Top plate of an engraver's left carriage; 3,000 a year. Datum: the middle of its four wheels, on the plate's underside; x right, y rear, z up.

- M5 wheel axles: (−20.25, ±27) fixed; (20.25, ±27) on eccentrics with 7.1 mm spigots, 0.5 mm rearward.
- The beam, 20 mm wide, lies along x at z 3 from x −34; M5 screws at (±20.25, 0).
- NEMA 17 motor, shaft up: axis (−62, 0), flange at z 15. Its belt, at z 33, pulls 40 N toward +x.
- Cable chain to the frame: lies on z −8; M3 screws at (−29, 60) and (−29, 68).
- Cable chain to the head: hangs under the plate; M3 screws at (49, 34) and (57, 34).
- Microswitch on top: M1.6 at (32.4, 16.25) and (32.4, 22.75).
- The laser head must stop against this plate at x 38.5.

The plate travels with the beam, so keep it light.

The motor, the beam and the frame's chain need the sheet at three heights, so I fold one 3 mm sheet of 5052-H32 rather than bolt brackets together. This alloy takes the 3 mm inside bends. The blank is laser cut and the finished plate anodised.

On the left the sheet rises to a shelf for the motor. A notch 21 mm wide in that bend makes room for the beam's end and leaves 73 − 21 = 52 mm of web. The belt pulls 31.5 mm above the web's root: 40 x 31.5 / (52 x 3² / 6) = 16 MPa, far below yield.

A rear arm is cranked down 11 mm to the frame's chain. A 13 mm tongue reaches right, over the other chain's end. The arm's edge at x 38.5 is the head's stop, with the switch just inside it.

The eccentrics' holes are 7.3 mm, the fixed axles' 5.2 mm. Chain and switch screws have threads in the plate, so no loose nuts are needed there.

CAD program (CadQuery, mm):

```python
"""Left upper plate. Bent up to a shelf for the X motor; its rear arms carry the X switch and an end of each chain."""

import math
import cadquery as cq

Z = cq.Vector(0, 0, 1)

FIELD, OVERRUN = 450, 1.5  # beyond each end of the field lies the room for a home switch and its pull-off
TRAVEL = FIELD + 2 * OVERRUN
CELL = 20
SLOT_MOUTH = 9.4
WIDTH = 630
RAIL_X = WIDTH / 2 - CELL / 2
MOTOR_HOLES = 31
PILOT_D = 22
WHEEL_D = 24
WHEEL_RIM = 6
WHEEL_PRELOAD = 0.05  # the eccentrics squeeze each tyre into its slot
WHEEL_OFF = CELL / 2 + WHEEL_D / 2 - (SLOT_MOUTH - WHEEL_RIM) / 2 - WHEEL_PRELOAD  # axle from the core's middle
PLATE_T = 3
PLATE_R = 3
ECCENTRIC = 0.5
SPIGOT_D = 7.1
Y_WHEEL_Y, LOBE_R, WAIST, PLATE_END, PLATE_BLEND = 27, 11, 26, 36.5, 4
X_MOTOR_X = -367
SHELF_RISE, SHELF_WEB, SHELF_END = 15, -341, -391
HEAD_W = 80
X_STOP = RAIL_X - TRAVEL / 2 - HEAD_W / 2  # the carriage plates stop the head this far inside the rails
SWITCH_HOLES = 6.5
SWITCH_PRESSED = 6.1
LINK_W = 21
END_FOOT = 9
END_SCREWS = (13, 21)
Y_CHAIN_X = -334
Y_CHAIN_MOVING = 81
X_CHAIN_Y = 34
X_CHAIN_FIXED = -235
ARM_FROM, ARM_DROP = 43, 11  # the left carriage's rear arm is cranked down to the Y chain's end
TONGUE_W, STOP_TAB = 13, (11, 21)  # the tongue reaches into the X chain's fixed end, which is screwed on under it
X_SWITCH = (X_STOP - SWITCH_PRESSED, 19.5)  # on the left carriage


def bores(d, top, *points):
    """Cylinders through a sheet whose upper face is at the height top."""
    return cq.Workplane(origin=(0, 0, top - PLATE_T)).pushPoints(points).circle(d / 2).extrude(PLATE_T)


def block(x, y, z):
    """A box between two values on each axis."""
    return (cq.Workplane()
            .box(abs(x[1] - x[0]), abs(y[1] - y[0]), abs(z[1] - z[0]))
            .translate((sum(x) / 2, sum(y) / 2, sum(z) / 2)))


def pushed(section, plane, depth):
    """Extrudes a section, laid on the plane, along the plane's normal."""
    return cq.Workplane(obj=cq.Solid.extrudeLinear(section.moved(cq.Location(plane)), plane.zDir * depth))


def bent(t, r, *points):
    """Section of a sheet t thick whose middle runs through the points; each corner is bent to the inside radius r."""
    ways = [(cq.Vector(*b) - cq.Vector(*a)).normalized() for a, b in zip(points, points[1:])]
    left, right, bends = [], [], []
    for p, a, b in zip(points, ways[:1] + ways, ways + ways[-1:]):
        out = Z.cross(a + b) * (t / 2 / (1 + a.dot(b)))
        left.append((cq.Vector(*p) + out).toTuple()[:2])
        right.append((cq.Vector(*p) - out).toTuple()[:2])
        if turn := round(a.cross(b).z, 6):
            bends += [(left[-1], r + t * (turn < 0)), (right[-1], r + t * (turn > 0))]
    outline = [cq.Vector(*p) for p in right + left[::-1]]
    section = cq.Face.makeFromWires(cq.Wire.makePolygon(outline, close=True))
    for point, radius in bends:
        corner = min(section.Vertices(), key=lambda v: math.dist(v.toTuple()[:2], point))
        section = section.fillet2D(radius, [corner]).Faces()[0]
    return section


def carriage_plate(t):
    """A waisted plate with a lobe round the front right axle."""
    reach = LOBE_R + PLATE_BLEND
    lobe = (WHEEL_OFF, -Y_WHEEL_Y)
    # middles of the blends between the lobe and the plate's end and side
    end = (lobe[0] - math.sqrt(reach**2 - (PLATE_END + PLATE_BLEND - Y_WHEEL_Y) ** 2), -PLATE_END - PLATE_BLEND)
    side = (WAIST + PLATE_BLEND, lobe[1] + math.sqrt(reach**2 - (WAIST + PLATE_BLEND - WHEEL_OFF) ** 2))
    touch = [tuple(c + (m - c) * LOBE_R / reach for c, m in zip(lobe, middle)) for middle in (end, side)]
    return (cq.Workplane()
            .moveTo(-WAIST, -PLATE_END)
            .lineTo(end[0], -PLATE_END)
            .tangentArcPoint(touch[0], relative=False)
            .tangentArcPoint(touch[1], relative=False)
            .tangentArcPoint((WAIST, side[1]), relative=False)
            .lineTo(WAIST, PLATE_END)
            .lineTo(-WAIST, PLATE_END)
            .close()
            .extrude(t))


def arc_slot(middle, radius, start, size, width):
    """Outline of a round-ended slot along an arc, on the shelf's underside."""
    def at(r, angle):
        a = math.radians(angle)
        return middle + r * math.cos(a), r * math.sin(a)

    inner, outer = radius - width / 2, radius + width / 2
    return (cq.Workplane(origin=(0, 0, SHELF_RISE))
            .moveTo(*at(outer, start))
            .threePointArc(at(outer, start + size / 2), at(outer, start + size))
            .tangentArcPoint(at(inner, start + size), relative=False)
            .threePointArc(at(inner, start + size / 2), at(inner, start))
            .tangentArcPoint(at(outer, start), relative=False)
            .close())


t, web, end, motor, chain = PLATE_T, SHELF_WEB + RAIL_X, SHELF_END + RAIL_X, X_MOTOR_X + RAIL_X, Y_CHAIN_X + RAIL_X
crank, tongue = (chain - LINK_W / 2 + t, chain + LINK_W / 2), (X_CHAIN_Y - TONGUE_W / 2, X_CHAIN_Y + TONGUE_W / 2)

part = (carriage_plate(t)
        .union(block((crank[1] - t, X_STOP), (STOP_TAB[0], tongue[1]), (0, t)).edges("|Z").fillet(2))
        .union(block((0, X_CHAIN_FIXED + RAIL_X - END_FOOT), tongue, (0, t)).edges("|Z").fillet(2))
        .union(block((-WAIST, crank[1]), (0, ARM_FROM - t), (0, t))))

# rear arm, cranked down
arm = bent(t, PLATE_R, (ARM_FROM - t, t / 2), (ARM_FROM, t / 2), (ARM_FROM + 0, t / 2 - ARM_DROP), (Y_CHAIN_MOVING, t / 2 - ARM_DROP)) if False else bent(
    t, PLATE_R, (ARM_FROM - t, t / 2), (ARM_FROM, t / 2), (ARM_FROM + ARM_DROP, t / 2 - ARM_DROP), (Y_CHAIN_MOVING, t / 2 - ARM_DROP))
part = part.union(pushed(arm, cq.Plane.named("YZ", (crank[0], 0, 0)), crank[1] - crank[0]))
part = part.edges("|Z").edges(">Y").fillet(2)

# motor shelf
shelf = bent(t, PLATE_R, (-WAIST, t / 2), (web, t / 2), (web, SHELF_RISE + t / 2), (end, SHELF_RISE + t / 2))
part = part.union(pushed(shelf, cq.Plane.named("XZ", (0, PLATE_END, 0)), 2 * PLATE_END))
part = part.edges("|Z").edges("<X").fillet(10)
part = part.cut(block((web - t / 2, web + t / 2 + PLATE_R + 0.5), (-CELL / 2 - 0.5, CELL / 2 + 0.5), (0, t + PLATE_R + 0.5)))  # room for the beam's end
for start in (57, 237):
    part = part.cut(arc_slot(motor - 1, 29, start + 6, 54, 3.2).extrude(t))

# the inner wheels stand on eccentric spacers
part = (part
        .cut(bores(5.2, t, *[(-WHEEL_OFF, s * Y_WHEEL_Y) for s in (-1, 1)]))
        .cut(bores(SPIGOT_D + 0.2, t, *[(WHEEL_OFF, s * Y_WHEEL_Y + ECCENTRIC) for s in (-1, 1)]))
        .cut(bores(5.5, t, *[(s * WHEEL_OFF, 0) for s in (-1, 1)]))
        .cut(bores(PILOT_D + 0.4, SHELF_RISE + t, (motor, 0)))
        .cut(bores(3.4, SHELF_RISE + t, *[(motor + u * MOTOR_HOLES / 2, v * MOTOR_HOLES / 2) for u in (-1, 1) for v in (-1, 1)]))
        .cut(bores(3, t - ARM_DROP, *[(chain, Y_CHAIN_MOVING - u) for u in END_SCREWS]))
        .cut(bores(3, t, *[(X_CHAIN_FIXED + RAIL_X - u, X_CHAIN_Y) for u in END_SCREWS]))
        .cut(bores(1.6, t, *[(X_SWITCH[0], X_SWITCH[1] + s * SWITCH_HOLES / 2) for s in (-1, 1)])))

result = part
```
